One servo opens and shuts both fingers of a strawberry-picking hand. This gear sits on the servo and drives a toothed rack on each side.

Heights are from the servo's face, in mm.
1. Servo spline: 25 teeth, 6 across, from 0.5 to 4.5, with an M3 thread in its end. Below 0.5 the shaft is 9 across, and the gear seats on that shoulder.
2. A deck with a 13 mm hole covers 0 to 5.
3. Racks: stainless steel, module 1, 20 degrees, from 6.1 to 14. Their pitch lines lie 9 to either side of the axis.
4. Each rack moves 10 and takes 45 N in work, 130 N if the servo stalls.
5. The gear works directly above fruit: no rust, and nothing harmful in what wears off.

Ten a year.

Pitch lines 9 mm from the axis at module 1 give 18 teeth. They are 8 mm wide and cover the racks fully. In a stall a tooth bends at about 130 / (7.9 x 1 x 0.31) = 53 MPa, which bronze bears easily. Each tooth is thinned by 0.05 mm, so the gear doesn't bind between two racks.

The teeth must stand 6 mm above the servo, so an 11 mm hub, 5.5 mm long, drops through the deck's hole with 1 mm to spare all round.

I turn the blank, hob the teeth and broach the spline right through. An M3 screw with a broad washer then holds the gear from above.

The phosphor bronze is a grade without lead, doesn't rust and runs well on stainless racks. It needs no coating, which would wear off above the fruit.

The model, in CadQuery:

```python
"""Jaw pinion, drawn upside down: z = 0 is its upper face, 14 above the servo's face, and z runs down to the servo."""

import math
import cadquery as cq

MODULE, TEETH, BACKLASH = 1, 18, 0.05
PITCH_R = MODULE * TEETH / 2
SPLINE_D = 6
SPLINE_ROOT = 5.4
SPLINE_TEETH = 25
JAW_HUB = (11, 5.5)
JAW_PINION_W = 8


def gear_section():
    """Involute pinion, 20 degrees, with a tooth on +x."""
    pressure = math.radians(20)
    base, root, tip = PITCH_R * math.cos(pressure), PITCH_R - 1.25 * MODULE, PITCH_R + MODULE
    involute = lambda a: math.tan(a) - a
    half = lambda r: (math.pi * MODULE / 2 - BACKLASH) / (2 * PITCH_R) + involute(pressure) - involute(math.acos(min(1, base / r)))

    def spot(r, s, k):
        angle = k * math.tau / TEETH + s * half(r)
        return (r * math.cos(angle), r * math.sin(angle))

    flank = PITCH_R + 0.2 * MODULE
    section = cq.Workplane("XY").moveTo(*spot(root, -1, 0))
    for k in range(TEETH):
        if k:
            section = section.lineTo(*spot(root, -1, k))
        section = (
            section.lineTo(*spot(base, -1, k))
            .threePointArc(spot(flank, -1, k), spot(tip, -1, k))
            .threePointArc(spot(tip, 0, k), spot(tip, 1, k))
            .threePointArc(spot(flank, 1, k), spot(base, 1, k))
            .lineTo(*spot(root, 1, k))
        )
    return section.close()


def spline_corners():
    step = math.pi / SPLINE_TEETH
    return [(d / 2 * math.cos(k * step), d / 2 * math.sin(k * step)) for k, d in enumerate((SPLINE_D, SPLINE_ROOT) * SPLINE_TEETH)]


top = JAW_PINION_W + JAW_HUB[1]
hub = cq.Workplane("XY").workplane(offset=JAW_PINION_W).circle(JAW_HUB[0] / 2).extrude(JAW_HUB[1])
spline = cq.Workplane("XY").polyline(spline_corners()).close().extrude(top)

result = gear_section().extrude(JAW_PINION_W).union(hub).cut(spline)
```
